A magnet rotor needs something at both ends that can be partly removed to balance it. One part does this at either end, so 16,000 a year.

All sizes are about the shaft's axis. The seat on the shaft is 24.04 mm, js5. At the front, a 28 mm shoulder stands 4 mm ahead of the rotor's steel core, and the part fills that space and sets the core's place. The core is 39.4 mm across, with magnets on it out to 46.4. The rotor goes in through a 48 mm stator bore.

The rotor weighs 1.5 kg and its mass centre may lie 0.02 mm off the axis. It runs at 3,000 rpm and up to 110 °C. The part must not slip on the shaft, nor short-circuit the magnets' flux.

Steel here would bridge neighbouring poles, so the plate is aluminium 6061-T6, which also drills easily. It is a plain ring, turned and parted from bar.

Thickness is the 4 mm between shoulder and core. The outside is 46 mm: it backs nearly the whole face of the magnets and passes the stator bore with 1 mm all round.

The bore is 23.97 mm, 0.07 under the seat. Aluminium outgrows the steel shaft by about 12e-6 × 24 × 90 = 0.03 mm at 110 °C, and 0.04 of grip remains.

The rotor can be out by 1,500 g × 0.02 = 30 g mm, or 15 at each end. A 5 mm drill with the usual 118° point may go 3.5 deep at its tip, which is 2 at full width and leaves 0.5 mm before the core. At a radius of 19 such a hole takes off 2.5 g mm. Eight holes side by side, 18° apart, together take off 15.3, which is enough. Chamfers of 0.5 mm on all edges ease the pressing.

The part in CadQuery (millimetres):

```python
"""Balancing plate."""

import cadquery as cq

LEAD_IN = 0.5
CORE_SEAT_D = 24
CORE_GRIP = 0.04
DISC_D, DISC_T, DISC_GRIP = 46, 4, 0.07  # balancing plates
DISC_BORE = CORE_SEAT_D + CORE_GRIP - DISC_GRIP

result = (
    cq.Workplane("XY")
    .circle(DISC_D / 2)
    .circle(DISC_BORE / 2)
    .extrude(DISC_T)
    .edges("%CIRCLE")
    .chamfer(LEAD_IN)
)
```
